Torque of up to 4.5 N m has to pass from a steel shaft into a moulded polypropylene wheel on a garden robot, through a part that the owner never sees but that stays wet. The shaft is 7.97 mm across with a flat 3 mm from its axis; the flat begins at a step and runs 13.8 mm to the shaft's end. An M4 screw in that end pulls the wheel inward, and must clamp wheel and part against the step rather than bottom on the shaft. The wheel's boss leaves room for 20 mm across and 14.5 mm along the shaft. Keep the mean pressure on the polypropylene under 10 MPa. We need 60,000 a year.

Without this part, the shaft's flat would bear on the plastic over half its 5.2 mm width, at about 95 MPa, and would round out the wheel. A hexagon 17 mm across flats and 14 mm long brings that down: six half flats of 4.6 x 14 mm, as the rounded corners leave them, on a lever of about 2.3 mm, give roughly 5.1 MPa.

The section is the same from end to end, so it can be pressed from powder between two flat punches round a core rod with a flat. That forms the bore without broaching, and stainless powder needs no plating. The corners are rounded 0.6 mm.

The bore is 8.03 mm, with its flat 3.03 mm from the axis, so the hub slides on by hand. At 14 mm it stands 0.2 mm past the shaft's end, and the screw therefore clamps the wheel and hub against the step.

The model, in build123d:

```python
"""Wheel hub. A hexagon on the shaft's flat."""

from build123d import *

HUB_AF = 17
HUB_L = 14
SHAFT_D, SHAFT_FLAT = 8, 7
WHEEL_SHAFT_D = SHAFT_D - 0.03  # the shaft is ground 0.03 under its nominal 8 mm

with BuildPart() as hub:
    with BuildSketch():
        RegularPolygon(HUB_AF / 2, 6, major_radius=False)
        fillet(vertices(), 0.6)
        with BuildSketch(mode=Mode.SUBTRACT):
            Circle(WHEEL_SHAFT_D / 2 + 0.03)
            with Locations((SHAFT_FLAT + 0.03, 0)):
                Rectangle(SHAFT_D, SHAFT_D, mode=Mode.SUBTRACT)
    extrude(amount=HUB_L)

result = hub.part
```
